This is the soft left side of a moving giraffe head, glued to its right-hand counterpart at the middle plane and covered with a stretch skin later; it sits over a metre out on a driven neck, outdoors, and 30 are needed a year. From the jaw's pin in the middle plane, it must take an eye 54 x 24 mm at 20 mm forward, 122 up and 88 out; a 6 mm horn rod at 48 back, 181 up and 43 out; a 6.35 mm ear rod running sideways at 115 back and 179 up; and a 25.4 mm skull tube in the middle plane from 21 back, 171 up to 202 forward, 32 down. Two 4 mm wire hoops support it from inside. A 4 mm fabric sleeve laps its rear rim by 20 mm, a second butts on the cheek, and the mouth's roof slopes down 35 degrees toward the lip.

Weight far out on the neck costs drive torque, so the head is a shell and not a block. Soft polyurethane foam, about 20 mm thick, leaves a hollow for the jaw's drive. Toward the muzzle it turns solid, and a 25.6 mm groove there beds the skull tube, which holds the nose in line.

Parting at the middle plane lets each half be moulded with its hollow open to one side and then closed round the finished skull. Soft foam can be eased out of the mould past the nostril and brow.

Neighbours get their seats in the mould: an eye pocket of about 55 x 24.6 mm, a 6.2 mm hole for the horn rod and a 6.55 mm bore for the ear rod. A stub of the horn, up to 88 mm above the skull tube, belongs to this piece, so the horn's joint is clear of the crown. The rear rim is stepped back 4 mm over 20 mm, and the sleeve ends flush with the skin.

The part in FreeCAD (millimetres):

```python
"""Left head half. The jaw's pin crosses the middle plane at x -1060, y 0, z 3400; the muzzle points to -x, the left side is -y, and z is up."""

import math
import FreeCAD as App
import Part
from FreeCAD import Vector

SKULL_TUBE = (25.4, 1.5)
HOOP_ROD = 6.35
NIP = 0.02
NECK_X = 95
NECK_Z = 2120
NECK_RISE = 60
SKULL_KNEE, SKULL_BROW, SKULL_NOSE = 1644, (-1039, 3571), (-1262, 3368)
HORN_X = -1012
HORN_Y = 43
EAR_X = -945
NECK_WALL = 20
GLUE_GAP = 0.1
SLEEVE_WALL, SLEEVE_LAP = 4, 20
POLL_SLEEVE = (1215, 1480)
JOWL = (-180, 15)  # from and to, along the roof of the mouth
MOUTH_ROOF = (-1200, 3357)
MOUTH_SLOPE = 35
TRUNK = [
    (1338, 1810, 1338, 1860, 22, 2.0, 0.5), (1322, 1735, 1322, 1958, 85, 2.0, 0.5), (1275, 1650, 1275, 2024, 145, 2.1, 0.5),
    (1200, 1580, 1200, 2085, 192, 2.2, 0.5), (1110, 1538, 1110, 2140, 222, 2.2, 0.5), (1000, 1510, 1000, 2180, 236, 2.3, 0.5),
    (850, 1472, 850, 2200, 254, 2.3, 0.48), (700, 1442, 700, 2213, 278, 2.3, 0.45), (550, 1431, 555, 2246, 286, 2.3, 0.44),
    (400, 1443, 440, 2303, 276, 2.3, 0.43), (250, 1482, 360, 2348, 256, 2.3, 0.44), (90, 1545, 300, 2384, 240, 2.3, 0.46),
    (-70, 1640, 250, 2414, 224, 2.3, 0.48), (-170, 1810, 205, 2441, 204, 2.3, 0.5), (-172, 2010, 150, 2474, 180, 2.2, 0.52),
    (-222, 2175, 80, 2520, 160, 2.1, 0.52), (-310, 2333, -18, 2585, 141, 2.1, 0.52), (-394, 2484, -104, 2675, 127, 2.1, 0.52),
    (-468, 2635, -185, 2791, 117, 2.1, 0.52), (-533, 2787, -262, 2920, 111, 2.1, 0.52), (-588, 2939, -331, 3050, 107, 2.1, 0.52),
    (-642, 3076, -385, 3177, 104, 2.1, 0.52), (-684, 3181, -436, 3285, 100, 2.1, 0.5), (-716, 3269, -503, 3399, 96, 2.1, 0.5),
    (-747, 3323, -577, 3492, 94, 2.1, 0.5), (-788, 3358, -666, 3568, 93, 2.1, 0.5), (-836, 3372, -777, 3629, 94, 2.2, 0.5),
    (-890, 3370, -885, 3653, 97, 2.3, 0.53), (-950, 3376, -985, 3664, 100, 2.4, 0.55), (-1020, 3380, -1068, 3636, 97, 2.4, 0.53),
    (-1090, 3380, -1140, 3568, 80, 2.3, 0.45), (-1150, 3368, -1198, 3488, 62, 2.3, 0.38), (-1205, 3340, -1243, 3432, 54, 2.4, 0.36),
    (-1255, 3308, -1288, 3402, 55, 2.4, 0.36), (-1296, 3279, -1326, 3358, 50, 2.4, 0.38), (-1322, 3270, -1342, 3318, 34, 2.2, 0.45),
    (-1337, 3279, -1343, 3295, 12, 2.0, 0.5)]
MANDIBLE = [
    (-838, 3410, -840, 3450, 25, 2.0, 0.5), (-865, 3378, -872, 3495, 68, 2.3, 0.5), (-905, 3358, -920, 3520, 86, 2.5, 0.5),
    (-960, 3334, -990, 3545, 94, 2.6, 0.52), (-1040, 3299, -1090, 3530, 85, 2.5, 0.54), (-1115, 3281, -1176, 3440, 63, 2.5, 0.5),
    (-1162, 3243, -1237, 3369, 50, 2.5, 0.37), (-1194, 3206, -1258, 3296, 47, 2.5, 0.41), (-1224, 3187, -1257, 3234, 41, 2.4, 0.58),
    (-1246, 3184, -1265, 3212, 27, 2.2, 0.5), (-1258, 3189, -1265, 3199, 10, 2.0, 0.5)]
HORN = [(-50, 50, 5, 41), (-46, 46, 50, 38), (-37, 37, 95, 31), (-32, 32, 145, 27), (-31, 31, 180, 27), (-25, 25, 203, 22), (-8, 8, 213, 7)]
PEDICLE = 88
EYE_AT, EYE, EYE_TILT, BROW_AT, BROW = (-1080, 88, 3522), (56, 24, 16), 18, (-1070, 72, 3532), (66, 36, 48)
EYELID_AT, EYELID = (-1083, 98, 3535), (42, 18, 15)
NOSTRIL_AT, NOSTRIL, NOSTRIL_TILT, NOSE_WING_AT, NOSE_WING = (-1297, 50, 3364), (21, 14, 8), 48, (-1291, 31, 3366), (40, 23, 24)


def eased(rows, step):
    """Rows at even steps, on curves that pass through the given ones and never overshoot them."""
    gaps = [max(math.dist(a[:2], b[:2]), math.dist(a[2:4], b[2:4]), 1.5 * abs(a[4] - b[4])) for a, b in zip(rows, rows[1:])]
    rates = [[(v - u) / h for u, v in zip(a, b)] for a, b, h in zip(rows, rows[1:], gaps)]
    slopes = [rates[0], *([2 * p * q / (p + q) if p * q > 0 else 0 for p, q in zip(a, b)] for a, b in zip(rates, rates[1:])), rates[-1]]
    out, count = [], max(round(sum(gaps) / step), 8)
    for i in range(count + 1):
        s, k = i * sum(gaps) / count, 0
        while k < len(gaps) - 1 and s > gaps[k]:
            s, k = s - gaps[k], k + 1
        t, h = s / gaps[k], gaps[k]
        out.append([(1 + 2 * t) * (1 - t) ** 2 * a + t * (1 - t) ** 2 * h * p + t * t * (3 - 2 * t) * b + t * t * (t - 1) * h * q
                    for a, b, p, q in zip(rows[k], rows[k + 1], slopes[k], slopes[k + 1])])
    return out


def rim_point(row, degrees):
    """A point on a row's outline: 0 at its upper edge, 90 on the right, 180 at its lower edge."""
    ax, az, bx, bz, half, full, widest = row
    c, s = (math.copysign(abs(v) ** (2 / full), v) for v in (math.cos(math.radians(degrees)), math.sin(math.radians(degrees))))
    t = widest + c * (1 - widest if c > 0 else widest)
    return Vector(ax + (bx - ax) * t, half * s, az + (bz - az) * t)


def rings(rows, step, count):
    return [[rim_point(row, 155 + 360 * k / count) for k in range(count + 1)] for row in eased(rows, step)]


def surface(grid, step):
    skin = Part.BSplineSurface()
    skin.approximate(Points=grid, DegMin=3, DegMax=3, Continuity=2, Tolerance=step / 200, ParamType="ChordLength")
    return skin.toShape()


def capped(skin):
    caps = [Part.Face(Part.Wire([rim])) for rim in skin.Edges if rim.isClosed()]
    shell = Part.Compound([skin, *caps])
    shell.sewShape()
    return Part.Solid(shell.Shells[0])


def sculpt(rows, step):
    """A smooth solid through rows."""
    return capped(surface(rings(rows, step, 32), step))


def padded(rows, step, wall):
    """The pad that lies an even wall under a smooth solid through rows. The pad's two ends stay flat."""
    grid, under = rings(rows, step, 72), []
    skin = surface(grid, step)
    for ring in grid:
        inward = ring[36] - ring[0]
        across = inward.cross(ring[18] - ring[0]).normalize()
        normals = [skin.normalAt(*skin.Surface.projectPoint(p, "LowerDistanceParameters")) for p in ring[:-1]]
        if ring is grid[0] or ring is grid[-1]:
            normals = [n - across * n.dot(across) for n in normals]
        offset = math.copysign(wall, normals[0].dot(inward))
        under.append([p + n * offset for p, n in zip(ring, normals + normals[:1])])
    return capped(surface(under, step))


def upright(rows):
    return [(front, z, rear, z, half, 2.1, 0.5) for front, rear, z, half in rows]


def egg(at, radii, tilt=0):
    """An ellipsoid whose long axis rises toward the tail by tilt."""
    a, b, c = radii
    rows = [(a * math.sin(t), -c * math.cos(t), a * math.sin(t), c * math.cos(t), b * math.cos(t), 2.0, 0.5) for t in map(math.radians, range(-80, 81, 20))]
    return sculpt(rows, a / 4).transformed(App.Placement(at, App.Rotation(Y, -tilt)).toMatrix())


def inset(rows, wall):
    """The rows of the room under a wall."""
    out = []
    for k, row in enumerate(rows):
        before, after, edges = rows[max(k - 1, 0)], rows[min(k + 1, len(rows) - 1)], []
        for i, way in ((0, wall), (2, -wall)):
            turn = math.atan2(after[i + 1] - before[i + 1], after[i] - before[i])
            edges += [row[i] + way * math.sin(turn), row[i + 1] - way * math.cos(turn)]
        out.append((*edges, row[4] - wall, *row[5:]))
    return out


X = Vector(1, 0, 0)
Y = Vector(0, 1, 0)
FLIP = App.Placement(Vector(0, 0, 0), App.Rotation(X, 180))
NECK = App.Placement(Vector(NECK_X, 0, NECK_Z), App.Rotation(Y, NECK_RISE - 90))  # z up the neck, x toward its back


def facing(at, z_dir, x_dir):
    return App.Placement(at, App.Rotation(x_dir, z_dir.cross(x_dir), z_dir, "ZXY"))


def shifted(place, x=0.0, y=0.0, z=0.0):
    return place * App.Placement(Vector(x, y, z), App.Rotation())


def left(point):
    return Vector(point[0], -point[1], point[2])


KNEE = NECK.multVec(Vector(0, 0, SKULL_KNEE))
SKULL_LINE = [KNEE, *(Vector(x, 0, z) for x, z in (SKULL_BROW, SKULL_NOSE))]
CROWN = shifted(facing(SKULL_LINE[1], (KNEE - SKULL_LINE[1]).cross(Y), KNEE - SKULL_LINE[1]), z=SKULL_TUBE[0] / 2)


def on_crown(x):
    """On top of the skull beam."""
    return shifted(CROWN, (x - CROWN.Base.x) / CROWN.Rotation.multVec(X).x)


EAR_WIRE = shifted(on_crown(EAR_X), z=HOOP_ROD / 2 - NIP).Base
HORN_PLACE = shifted(on_crown(HORN_X), y=-HORN_Y)
EYE_PLACE = facing(left(EYE_AT), Vector(0, -1, 0), Vector(math.cos(math.radians(EYE_TILT)), 0, math.sin(math.radians(EYE_TILT))))
ROOF = App.Placement(Vector(MOUTH_ROOF[0], 0, MOUTH_ROOF[1]), App.Rotation(Y, 180 - MOUTH_SLOPE))  # x toward the lip, z into the mouth
FAR = 9000


def above(place, height=FAR):
    return Part.makeBox(FAR, FAR, height, Vector(-FAR / 2, -FAR / 2, 0)).transformed(place.toMatrix())


def down_neck(at):
    return above(shifted(NECK, z=at) * FLIP)


def peg(place, d, length):
    return Part.makeCylinder(d / 2, length).transformed(place.toMatrix())


def below_roof(start):
    """All that lies under the roof of the mouth, from start toward the lip."""
    return Part.makeBox(FAR, FAR, FAR, Vector(start, -FAR / 2, 0)).transformed(ROOF.toMatrix())


def almond(long, high):
    """Two arcs that meet in corners of radius 2."""
    corner, rise = 2, high / 2
    radius = (long ** 2 / 4 + rise ** 2) / (2 * rise)
    middle = math.sqrt((radius - corner) ** 2 - (radius - rise) ** 2)
    x = middle * radius / (radius - corner)
    y = (radius - rise) * corner / (radius - corner)
    tip = middle + corner
    arcs = [Part.Arc(Vector(-x, y, 0), Vector(0, rise, 0), Vector(x, y, 0)),
            Part.Arc(Vector(x, y, 0), Vector(tip, 0, 0), Vector(x, -y, 0)),
            Part.Arc(Vector(x, -y, 0), Vector(0, -rise, 0), Vector(-x, -y, 0)),
            Part.Arc(Vector(-x, -y, 0), Vector(-tip, 0, 0), Vector(-x, y, 0))]
    return Part.Face(Part.Wire([arc.toShape() for arc in arcs]))


def rebate():
    """What the foam gives up where a sleeve laps it."""
    zone = above(shifted(NECK, z=POLL_SLEEVE[0]), POLL_SLEEVE[1] - POLL_SLEEVE[0])
    return zone.cut(padded(TRUNK[20:26], 30, SLEEVE_WALL))


def head_form():
    pedicle = sculpt(upright(HORN), 12).cut(above(App.Placement(Vector(0, 0, PEDICLE), App.Rotation())))
    pedicle = pedicle.transformed(HORN_PLACE.toMatrix())
    body = sculpt(TRUNK[21:], 20).cut(down_neck(POLL_SLEEVE[1] - SLEEVE_LAP)).cut(rebate())
    body = body.fuse([pedicle, egg(left(BROW_AT), BROW, EYE_TILT), egg(left(NOSE_WING_AT), NOSE_WING, NOSTRIL_TILT)])
    body = body.fuse(egg(left(EYELID_AT), EYELID, EYE_TILT)).fuse(sculpt(MANDIBLE, 15)).cut(below_roof(JOWL[0]))
    socket = almond(EYE[0] + 1, EYE[1] + 0.6).extrude(Vector(0, 0, 40)).transformed(EYE_PLACE.toMatrix())
    body = body.cut([socket, egg(left(NOSTRIL_AT), NOSTRIL, NOSTRIL_TILT), peg(HORN_PLACE, 6.2, 120)])
    nose = SKULL_LINE[2] - SKULL_LINE[1]
    seats = [peg(facing(SKULL_LINE[1], nose, Y), SKULL_TUBE[0] + 2 * GLUE_GAP, nose.Length + 2),
             peg(facing(EAR_WIRE - Y * 130, Y, X), HOOP_ROD + 2 * GLUE_GAP, 260)]
    right_half = Part.makeBox(FAR, FAR, FAR, Vector(-FAR / 2, 0, -FAR / 2))
    for tool in [right_half, sculpt(inset(TRUNK[21:31], NECK_WALL), 25), *seats]:
        body = body.cut(tool)
    return body


result = head_form()
Part.show(result)
```
